The head of a heat press turns and slides on a fixed column. This part is the head's bearing on it. Heights are above the bench at the middle setting; the head moves 27 mm down and 28 mm up from there.

- Column: 80.85 mm in diameter, top at 319 mm, with a 74 mm neck from 229 to 296 mm. A fixed flange below reaches 140 mm.
- Arm: a steel channel, 92 mm wide inside, grips the part from 278 to 380 mm, facing forward.
- A closing disc, 80.9 mm in diameter, sits inside the top from 370 to 382 mm.
- An M16 stop screw passes through from the front at 262 mm into the neck. The bar holding it covers the front below 277 mm.
- Worst load: 8 kN upward, 386 mm forward of the axis.
- It must be greased without removing the shroud, which hides everything above 253 mm.
- 2,000 a year.

The load tips the head with 8 kN x 386 mm = 3,090 Nm, and only the overlap with the column resists it. So the part is as long as the room allows: 213 mm, from 169 to 382 mm. At the highest setting 122 mm still overlaps, and each end presses on the column with at least 25 kN.

It is S355 tube, 92 mm outside to fit the arm and bored to 81 mm, which leaves a 5.5 mm wall and 0.15 mm of running clearance. Arm, disc and bar are welded on, so the bore is honed afterwards, when the distortion has happened.

A tapered lead-in at the lower end, 1 mm wide and 2 mm deep, helps the heavy head onto the column. The stop screw gets a 17.5 mm clearance hole, since the bar holds its thread. An M6 hole for a grease nipple sits on one side at 238 mm, below the shroud and clear of the bar.

The model, in CadQuery:

```python
"""Sleeve. Its origin lies on the column's axis at the sleeve's lower end, 169 mm above the bench; +x is the front."""

import cadquery as cq

CLEAR = {3: 3.4, 4: 4.5, 5: 5.5, 6: 6.6, 8: 9, 16: 17.5}  # clearance holes, ISO 273
SLEEVE_D = 92
SLEEVE_BORE = 81
SLEEVE_Z = 169
SLEEVE_TOP = 382
SLEEVE_LEAD, NIPPLE_Z = (1, 2), 238  # the bore's lead-in, and the height of a grease nipple on the +y side
STOP_SCREW_M = 16
STOP_SCREW_Z = 262


def rod(diameter, length, bore=0, edge=0.5):
    """A plain round piece, standing on z = 0, its outer edges broken."""
    piece = cq.Workplane("XY").circle(diameter / 2).extrude(length)
    if edge:
        piece = piece.edges("%CIRCLE").chamfer(edge)
    if bore:
        piece = piece.cut(cq.Workplane("XY").circle(bore / 2).extrude(length))
    return piece


lead_in = cq.Workplane(
    obj=cq.Solid.makeCone(SLEEVE_BORE / 2 + SLEEVE_LEAD[0], SLEEVE_BORE / 2, SLEEVE_LEAD[1])
)
nipple_hole = (
    cq.Workplane("XZ", origin=(0, SLEEVE_D / 2, NIPPLE_Z - SLEEVE_Z))
    .circle(6 / 2)
    .extrude(10)
)
stop_screw_hole = (
    cq.Workplane("YZ", origin=(SLEEVE_D / 2, 0, STOP_SCREW_Z - SLEEVE_Z))
    .circle(CLEAR[STOP_SCREW_M] / 2)
    .extrude(-10)
)

result = (
    rod(SLEEVE_D, SLEEVE_TOP - SLEEVE_Z, SLEEVE_BORE)
    .cut(lead_in)
    .cut(nipple_hole)
    .cut(stop_screw_hole)
)
```
